A wheel's planetary gearhead must be mounted centrally on a welded steering knuckle whose bore does not match it. Datum: the wheel axis and the knuckle's machined seat.

- Knuckle: Ø100 bore; seat 164 mm square with R21 corners; M10 threads at 45° on Ø185.
- Gearhead: flange 160 mm square; Ø130 pilot, 8 mm long; four M10 clearance holes on Ø185.
- A rotating shaft passes through the middle; the Ø60 sleeve on it starts inside the knuckle's bore, 1 mm beyond the seat.
- Eight M16 screw heads lie 1 mm below the seat on Ø140. They must not be able to work out.
- Torque: 680 Nm rated, 1,440 Nm peak. The gearhead carries no wheel load.
- 48 a year, under a vehicle in damp halls.

Two pilots on one axis are the whole point, so I turn the part from a slice of solid C45 round bar and bore it out. A Ø99.95 spigot, 8 mm long, enters the knuckle; a Ø130 recess receives the gearhead.

The recess is 9 mm deep, so the gearhead seats on its flange and not on its pilot. A 6 mm floor remains beneath it, which makes the plate 15 mm thick. The plate's underside covers the M16 heads and keeps them in; most of each head lies outside the recess, under the full 15 mm.

The outside is milled to 160 mm square with the corners left round at Ø208. This fits the seat and still surrounds the screw holes. Four Ø11 holes let the gearhead's own screws pass into the knuckle, so no second set is needed. At peak torque each takes 1,440 / (4 × 0.0925) = 3.9 kN. Friction has to carry that, which at a coefficient of 0.12 needs 3.9 / 0.12 = 32 kN of clamping. An M10 of class 8.8 gives only about 27 kN, so the screws must be class 12.9, with about 45 kN.

The Ø70 bore clears the sleeve by 5 mm. Blackening does not build up on the fits, but alone it hardly resists damp. The part is therefore oiled after blackening, and its exposed edges are waxed once the gearhead is on. Oil between the clamped faces could take their friction below 0.12, so the seat, both faces of the plate and the gearhead's flange are degreased just before assembly.

The model, in FreeCAD:

```python
"""Gearhead adapter."""

import math
import FreeCAD as App
import Part
from FreeCAD import Vector

FIT = 0.05  # play of a pilot, taken off the shaft
EDGE = 1  # lead-in chamfer of turned pieces
CLEAR = {3: 3.4, 4: 4.5, 5: 5.5, 6: 6.6, 8: 9, 10: 11, 12: 13.5, 16: 17.5, 20: 22}  # ISO 273
PILOT_D = 100
PILOT_L = 8
ADAPTER_D, ADAPTER_T, ADAPTER_BORE = 208, 15, 70  # it centres a wheel's gearhead in the knuckle's bore
GEARHEAD_FLANGE = 160
GEARHEAD_PCD = 185
GEARHEAD_PILOT = 130  # the recess that receives the gearhead's pilot


def polar(r, angle):
    return r * math.cos(math.radians(angle)), r * math.sin(math.radians(angle))


def ring(d, count, start=0):
    return [polar(d / 2, start + 360 * k / count) for k in range(count)]


def sink(shape, points, d, top, depth):
    """Holes down from the height top."""
    return shape.cut([Part.makeCylinder(d / 2, depth, Vector(x, y, top - depth)) for x, y in points])


def steps(start, lengths, bore=False, edge=EDGE):
    """The (diameter, z) line of a stepped shaft or bore from (diameter, end) pairs, with a chamfer on every outer corner."""
    line, sign = [], -1 if bore else 1
    for k, (d, end) in enumerate(lengths):
        free = [not 0 <= j < len(lengths) or sign * (d - lengths[j][0]) > 2 * edge for j in (k - 1, k + 1)]
        line += [(d - 2 * sign * edge, start), (d, start + edge)] if free[0] else [(d, start)]
        line += [(d, end - edge), (d - 2 * sign * edge, end)] if free[1] else [(d, end)]
        start = end
    return line


def section(outside, bore):
    """Half the section of a turned piece."""
    points = [Vector(d / 2, 0, z) for d, z in bore[:1] + outside + bore[:0:-1]]
    return Part.Face(Part.makePolygon(points + points[:1]))


GEARHEAD_BOLTS = ring(GEARHEAD_PCD, 4, 45)
GEARHEAD_ADAPTER = (steps(-PILOT_L, [(PILOT_D - FIT, 0), (ADAPTER_D, ADAPTER_T)]),
                    steps(-PILOT_L, [(ADAPTER_BORE, ADAPTER_T - PILOT_L - 1), (GEARHEAD_PILOT, ADAPTER_T)], bore=True))

adapter = section(*GEARHEAD_ADAPTER).revolve(Vector(0, 0, 0), Vector(0, 0, 1), 360)
adapter = adapter.common(Part.makeBox(GEARHEAD_FLANGE, GEARHEAD_FLANGE, 2 * ADAPTER_T,
                                      Vector(-GEARHEAD_FLANGE / 2, -GEARHEAD_FLANGE / 2, -ADAPTER_T)))
adapter = sink(adapter, GEARHEAD_BOLTS, CLEAR[10], ADAPTER_T, ADAPTER_T)

result = adapter.removeSplitter()
Part.show(result)
```
